This tail piece of a quadcopter holds two video antennas and stops the opened canopy. Distances are from the canopy's hinge axis, on the centreline. Two 1/4-36 sockets with 8 mm hexagons sit 8.5 mm aft, 10 below and 8.4 to each side, pointing aft, 20 degrees up and 8.5 out.

The piece lies on a tail block 15 mm below, 45 mm wide at 11 ahead and 42 at 18.5 aft, whose roof begins 7 aft. Two 5 mm spacers stand 8 ahead and 13 to each side, with sleeves up to 10.7 below. The deck, 4.2 to 7.7 below, ends 1.5 ahead. The bottom plate is 27.7 below; battery pins leave 6.5 mm between them, and the body of their plug ends 4.5 aft.

The open canopy's 2.5 mm fin lands from (9.8 aft, 6.6 below) to (15.2, 7.7). The end of the canopy's skin then dips to (3.4, 5.7), 1.5 mm under the deck's top, and must not touch. A 1 N push at the canopy's end, 324 mm out, must be held. 500 a year.

The canopy is a long lever on a short stop: 1 N at 324 mm becomes 30 N at the near end of the fin's landing, where the lever about the hinge is 10.9 mm. I don't want that on a thin roof. A keel 4.2 mm wide runs along the middle, lies on the tail block's roof, and has a pillar that stands on the bottom plate between the battery pins, 1.1 mm clear of each.

The rest is a hollow shell with 1.8 mm side walls, its rear cut to two faces square to the antennas. Those faces are 2 mm thick, and a ledge behind each bears on a flat of the socket's hexagon, so the nut can be tightened from outside alone.

Two eyes with 5.3 mm bores slip over the spacers between sleeves and deck, which traps the piece without screws of its own. Faces at compound angles, ledges and a hollow inside suit sintered PA12. It also leaves the radio field alone, as metal would not.

The model, in FreeCAD:

```python
"""Antenna mount. The notch in the open canopy's fin rests on a keel between the sockets, 17 mm from the hinge.

The origin is the aircraft's: +x is its right side, +y its nose, +z up. The hinge axis lies at y -123, z 32.7."""

import math
import FreeCAD as App
import Part
from FreeCAD import Vector

PAD_T, BOTTOM_T, BAY_H, DECK_T = 2, 3, 20, 3.5
FLOOR_Z = PAD_T + BOTTOM_T
CEILING_Z = FLOOR_Z + BAY_H
DECK_Z = CEILING_Z + DECK_T
WAIST = [(23.5, 110), (30, 60), (47, 18), (47, -18), (28.5, -77)]  # half width, y
DECK_EDGE = [(15, 130), (19.5, 121), *WAIST, (22.8, -121.5)]
SPACER_D = 5
WALL = 1.6
CANOPY = [  # y, half width at the rim, half width and height of the crown, bulge of the flank
    (201, 14.6, 13.2, 39, 0.1), (178, 15.1, 13.1, 40.1, 0.1), (140, 19.7, 12.6, 44.4, 0.1), (98, 25.1, 12, 49.3, 0.2), (55, 30, 11.4, 54.3, 0.2),
    (15, 31, 10.6, 57.9, 0.3), (-20, 31, 10, 59.3, 0.3), (-55, 30, 8.8, 56.2, 0.5), (-90, 26.8, 6.6, 49.2, 0.9), (-127.5, 22, 3, 37.7, 1.3)]
FIN, FIN_T = [(-10, 57.9), (-30, 59.5), (-129.6, 56.2), (-125, 49.6), (-127, 37.2), (-90, 48.2), (-55, 55.2)], 2.5
HINGE_Y, HINGE_Z, CANOPY_OPEN = -123, 32.7, 110
HINGE_W = 30
KNUCKLE_T = 4
HINGE_PLAY = 0.3
TAIL_Y = (-112, -141.5)
TAIL_W = (45, 42)
TAIL_TOP = 17.7
TAIL_WALL = 1.8
TAIL_ROOF_Y = -130
TAIL_SPACER, SLEEVE_D, SLEEVE_TOP, SLEEVE_PLAY = (13, -115), 8.2, 22, 0.15
SMA_AT = (8.4, -131.5, 22.7)
SMA_RISE = 20
SMA_SPLAY = 8.5
SMA_D = 6.35
SMA_FLATS = 8
SMA_WALL = 2
STOP_Y, STOP_W, KEEL_END, KEEL_SEAT = -127.2, 4.2, -140.5, 5.5  # the keel on which the open canopy's fin rests, and its pillar
SIDES = (1, -1)
UP = Vector(0, 0, 1)


def polar(radius, degrees):
    return radius * math.cos(math.radians(degrees)), radius * math.sin(math.radians(degrees))


def both_sides(points):
    return [(side * x, y) for side in SIDES for x, y in points]


def symmetric(half):
    """The closed outline of a right half."""
    return [*half, *[(-x, y) for x, y in reversed(half)]]


def outline(points):
    return Part.Face(Part.makePolygon([*points, points[0]]))


def upright(points, bottom, top):
    """A prism on an outline of x, y."""
    return outline([Vector(x, y, bottom) for x, y in points]).extrude(Vector(0, 0, top - bottom))


def across(points, half_width):
    """A prism on an outline of y, z, to both sides of the middle."""
    return outline([Vector(-half_width, y, z) for y, z in points]).extrude(Vector(2 * half_width, 0, 0))


def opened(y, z):
    """Where a point of the canopy lies when it is open."""
    arm = App.Rotation(Vector(1, 0, 0), CANOPY_OPEN).multVec(Vector(0, y - HINGE_Y, z - HINGE_Z))
    return Vector(0, HINGE_Y, HINGE_Z) + arm


def sma_plane(side, offset=0):
    flat, rise = polar(1, SMA_RISE)
    back, out = polar(flat, SMA_SPLAY)
    way = Vector(side * out, -back, rise)
    x_dir = UP.cross(way)
    at = Vector(side * SMA_AT[0], *SMA_AT[1:]) + way * offset
    return App.Placement(at, App.Rotation(x_dir, way.cross(x_dir), way, "ZXY"))


def beyond(plane):
    """The space above a plane."""
    return Part.makeBox(100, 100, 100, Vector(-50, -50, 0)).transformed(plane.toMatrix())


TAIL_SCREWS = both_sides([TAIL_SPACER])


def tail_plan(inset=0, front=0):
    return symmetric([(TAIL_W[0] / 2 - inset, TAIL_Y[0] + front), (TAIL_W[1] / 2 - inset, TAIL_Y[1])])


step, (tip, notch, root) = DECK_EDGE[-1][1] - 0.2, (opened(*point) for point in FIN[2:5])
seat, brow = notch + (root - notch).normalize() * KEEL_SEAT, DECK_Z - WALL
corner, drop = opened(HINGE_Y - HINGE_Z + DECK_Z, CANOPY[-1][3] + HINGE_PLAY), Vector(0, 0, -2 * HINGE_PLAY)

room = upright(tail_plan(TAIL_WALL, 1), TAIL_TOP, brow)
for side in SIDES:
    room = room.cut(beyond(sma_plane(side, -SMA_WALL)))
# the roof thickens along the sockets' slope
room = room.cut(across([(step, brow), (step, brow - 3.1), (step - 8.5, brow)], TAIL_W[0]))

part = upright(tail_plan(), TAIL_TOP, DECK_Z)
for side in SIDES:
    part = part.cut(beyond(sma_plane(side)))
part = part.cut(room)
part = part.cut(Part.makeBox(60, 20, DECK_T, Vector(-30, step, CEILING_Z)))

sleeve_h = CEILING_Z - SLEEVE_TOP
eyes = [Part.makeCylinder(SLEEVE_D / 2, sleeve_h, Vector(x, y, SLEEVE_TOP)) for x, y in TAIL_SCREWS]  # eyes round the tail spacers
eyes += [Part.makeBox(6, 5, sleeve_h, Vector(x - 3, y - 2.5, SLEEVE_TOP))
         for x, y in both_sides([(TAIL_SPACER[0] + 5.5, TAIL_SPACER[1])])]
part = part.multiFuse(eyes).removeSplitter()
for x, y in TAIL_SCREWS:
    part = part.cut(Part.makeCylinder(SPACER_D / 2 + SLEEVE_PLAY, sleeve_h, Vector(x, y, SLEEVE_TOP)))

# the keel lies on the tail block, and its pillar stands on the bottom plate between the battery pins
heel = notch + (tip - notch) * ((KEEL_END - notch.y) / (tip.y - notch.y))
keel = across([(KEEL_END, TAIL_TOP), (TAIL_ROOF_Y + 0.3, TAIL_TOP), (TAIL_ROOF_Y + 0.3, TAIL_TOP - TAIL_WALL), (STOP_Y, TAIL_TOP - TAIL_WALL), (STOP_Y, FLOOR_Z), (step, FLOOR_Z), (step, brow),
               *[(point.y, point.z) for point in (root + drop, seat + drop, seat, notch, heel)]], STOP_W / 2)
part = part.fuse(keel).removeSplitter()

# the fin's way to the keel
part = part.cut(across([(point.y, point.z) for point in (root + drop, seat + drop)] + [(seat.y, DECK_Z), (root.y, DECK_Z)],
                       FIN_T / 2 + HINGE_PLAY))
# a groove for the end of the canopy's skin
part = part.cut(across([(step, DECK_Z), (corner.y, corner.z - HINGE_PLAY), (corner.y - 1.6, DECK_Z)], (HINGE_W + KNUCKLE_T) / 2))

for side in SIDES:
    socket = sma_plane(side).toMatrix()
    hole = Part.makeCylinder(SMA_D / 2 + 0.15, SMA_WALL + 0.5, Vector(0, 0, -SMA_WALL - 0.5))
    part = part.cut(hole.transformed(socket))
    # ledges keep the sockets' hexagons from turning
    ledge = Part.makeBox(7, 1, 2.5, Vector(-3.5, SMA_FLATS / 2 + 0.15, -SMA_WALL + 0.5 - 2.5))
    part = part.fuse(ledge.transformed(socket))

result = part.removeSplitter()
Part.show(result)
```
